In a small air cylinder this piece closes the open end and guides the rod. Sizes are in mm from its face toward the piston, z outward.

- Cylinder: seat 20 up to z 6.3, a cone at 30° to the axis (60° in full) to diameter 21, then an M22 x 1 thread from z 8.7 to 15.3. Swinging jaws pass from z 15.8 on.
- Rod: 7.95, sliding 4.2, greased.
- Seals: O-rings 7.5 x 1.5 on the rod and 17.5 x 1.5 against the seat.
- The piston stops on a urethane pad, 15 outside and 9 inside, bonded to this piece's face.
- Air enters from the side through a 1.5 hole at z 1.2 and must reach the piston. Pressure: 10 bar at most.
- A driver 9.3 x 13, corners rounded 1, is already on the rod when this piece is fitted. Its back comes to z 11.8. A pin 3.18 x 19.05 crosses it 9.85 from its back and stands 4.9 out of both 13 mm wide sides.
- It must come out again for new seals.
- Quantity: 100 a year.

At 10 bar the air pushes with π/4 × (20² − 8²) = 264 N, which the thread carries easily. The harder question is how to tighten a plug behind a driver. A slot 3 mm wide and 2 mm deep across the outer end takes a forked blade that straddles it across its 13 mm, square to the pin.

Phosphor bronze runs well on a greased rod, so the 8 mm bore is itself the bearing. Seat, cone, thread and bore are turned in one chucking and stay concentric.

The first 2.4 mm is only 15 mm in diameter, as wide as the pad, and air from the side hole flows round it. Then comes a 19.95 mm land with a groove to 17.6 mm, which squeezes its ring by 20 %. The rod seal's groove is 10.4 mm in diameter. A cone stops the piece at a fixed depth.

A cup 16 mm wide and 4 mm deep takes the driver, whose corners turn in a 15.2 mm circle, and leaves 0.5 mm behind it.

The part in CadQuery (millimetres):

```python
"""Rod guide."""

import math
import cadquery as cq

LEAD = 0.3  # lead-in chamfer
M22 = (22, 1, 21)  # fine pitch
FLOOR_X = 2.4
SEAT_D, SEAT_X = 20, 21.5  # the front port opens into the guide's seat, where the piston seal passes it untouched
CONE_ANGLE = 30  # cones lead each seal in, and the rod guide stops on the one at SEAT_X
CONE = 0.5 / math.tan(math.radians(CONE_ANGLE))  # their length for each mm of diameter
MOUTH_X = 30.5
PAD_OD = 15
PAD_T = 1
PAD_SINK = 0.4
STROKE = 4.2
PISTON_X = FLOOR_X - PAD_SINK + PAD_T  # its back, with the jaws closed
PISTON_L = 7
ROD_BORE = 8
GUIDE_X = PISTON_X + PISTON_L + STROKE + PAD_T
GUIDE_D, GUIDE_L = SEAT_D - 0.05, MOUTH_X - GUIDE_X
NOSE_D, NOSE_L = PAD_OD, 2.4  # the front port opens round the nose
NECK_D, THREAD_Z = 20.6, 10.2  # the neck runs from the stop cone to the thread
STOP_Z = SEAT_X - GUIDE_X
GUIDE_PROFILE = [  # diameter, z
    (NOSE_D, 0), (NOSE_D, NOSE_L), (GUIDE_D - 2 * LEAD, NOSE_L), (GUIDE_D, NOSE_L + LEAD),
    (GUIDE_D, STOP_Z + (GUIDE_D - SEAT_D) * CONE), (NECK_D, STOP_Z + (NECK_D - SEAT_D) * CONE),
    (NECK_D, THREAD_Z), (M22[0], THREAD_Z + (M22[0] - NECK_D) / 2)]
CUP_D, CUP_DEPTH = 16, 4  # room for the driver
KEY_SLOT_W, KEY_SLOT_DEPTH = 3, 2  # for a forked blade that straddles the driver
RING_W = 2
STATIC_ROOT, STATIC_Z = 17.6, 3.4
GLAND_ROOT, GLAND_Z = 10.4, 1.5


def half_section(points):
    """Half the section of a turned piece about z, through points (diameter, z)."""
    return cq.Workplane("XZ").polyline([(d / 2, z) for d, z in points]).close()


guide = (
    half_section([(0, 0), *GUIDE_PROFILE, (M22[0], GUIDE_L - LEAD), (M22[0] - 2 * LEAD, GUIDE_L), (0, GUIDE_L)])
    .revolve(360, (0, 0), (0, 1))
    .faces(">Z").workplane().hole(CUP_D, CUP_DEPTH)
    .faces(">Z").edges(cq.selectors.RadiusNthSelector(0)).chamfer(LEAD)
    .faces("<Z").workplane().hole(ROD_BORE)
    .edges("%CIRCLE").edges(cq.selectors.RadiusNthSelector(0)).chamfer(LEAD)  # both ends of the rod bore
    .faces(">Z").workplane().rect(KEY_SLOT_W, M22[0] + 2).cutBlind(-KEY_SLOT_DEPTH)
)

# groove for the seal against the body
static_groove = (
    cq.Workplane("XY", origin=(0, 0, STATIC_Z))
    .circle(SEAT_D / 2).circle(STATIC_ROOT / 2).extrude(RING_W)
)

# groove for the rod seal
gland = cq.Workplane("XY", origin=(0, 0, GLAND_Z)).circle(GLAND_ROOT / 2).extrude(RING_W)

result = guide.cut(static_groove).cut(gland)
```
